- Surrounds a small motor drive that sticks out sideways from a pedestal, and keeps condensation off it.
- Datum: the outer face of the mounting flange, on the drive's axis. The flange has a 45.2 bore.
- The drive is 45 across for the first 3 mm, then 35. Its circuit board and plug end 54 mm out.
- A 5 mm cable starts on the axis at 60 mm. It needs a bend radius of 15.5 mm and leaves sideways, at 235° from the horizontal, through a sealing grommet for an 8 mm hole.
- A round lid closes the far end.
- Outside, the same cable turns back below the drive, so stay within 58 mm across.
- Carries only its own weight and the cable's. Incubator air, 37 °C, near saturation.
- 20 a year.

A round drive and a round lid suit a piece of tube, sawn to length, with no tooling. Stainless 304 stands the wet air and can be welded to a flange and a lid, which leaves no joint there to seal.

The bore must pass 45 mm, so I take 50 mm tube with a 1.5 mm wall, which is stocked. Its 47 mm bore leaves 1 mm all round, and 50 mm is within the 58 mm allowed. A 49 mm tube with the same wall would still leave 0.5 mm all round, but 49 x 1.5 is not a stock size, so it couldn't just be sawn from bought tube. The lid has to match the tube, so I ask its designer for 50 mm across.

The cable sets the length. It starts at 60 mm and bends with a radius of 15.5 mm, so its outlet lies at 76 mm. At 87 mm long, the tube leaves 11 mm beyond the outlet's centre for the grommet and the lid's weld. The outlet is one 8 mm hole, drilled at 235° so that the cable leaves downward.

CAD program (CadQuery, mm):

```python
"""Motor can."""

import math
import cadquery as cq

COLUMN_T = 25
FLANGE_T = 6
CAN_Z = COLUMN_T + FLANGE_T
MOTOR_CAN_D = 50  # stock tube, 50 x 1.5
MOTOR_CAN_L = 87
CAN_WALL = 1.5
GROMMET_HOLE = 8
MOTOR_OUTLET_Z, MOTOR_OUTLET_ANGLE = 107, 235


def polar(r, angle, z=0):
    return r * math.cos(math.radians(angle)), r * math.sin(math.radians(angle)), z


def radial(r, angle, z):
    """The plane that touches a cylinder of radius r; its x lies along the cylinder's axis."""
    return cq.Plane(origin=polar(r, angle, z), xDir=(0, 0, 1), normal=polar(1, angle))


d = MOTOR_CAN_D
length = MOTOR_CAN_L
outlet_z = MOTOR_OUTLET_Z

tube = cq.Workplane("XY").circle(d / 2).circle(d / 2 - CAN_WALL).extrude(length)
outlet = (
    cq.Workplane(radial(d / 2, MOTOR_OUTLET_ANGLE, outlet_z - CAN_Z))
    .circle(GROMMET_HOLE / 2)
    .extrude(-2 * CAN_WALL)
)

result = tube.cut(outlet)
```
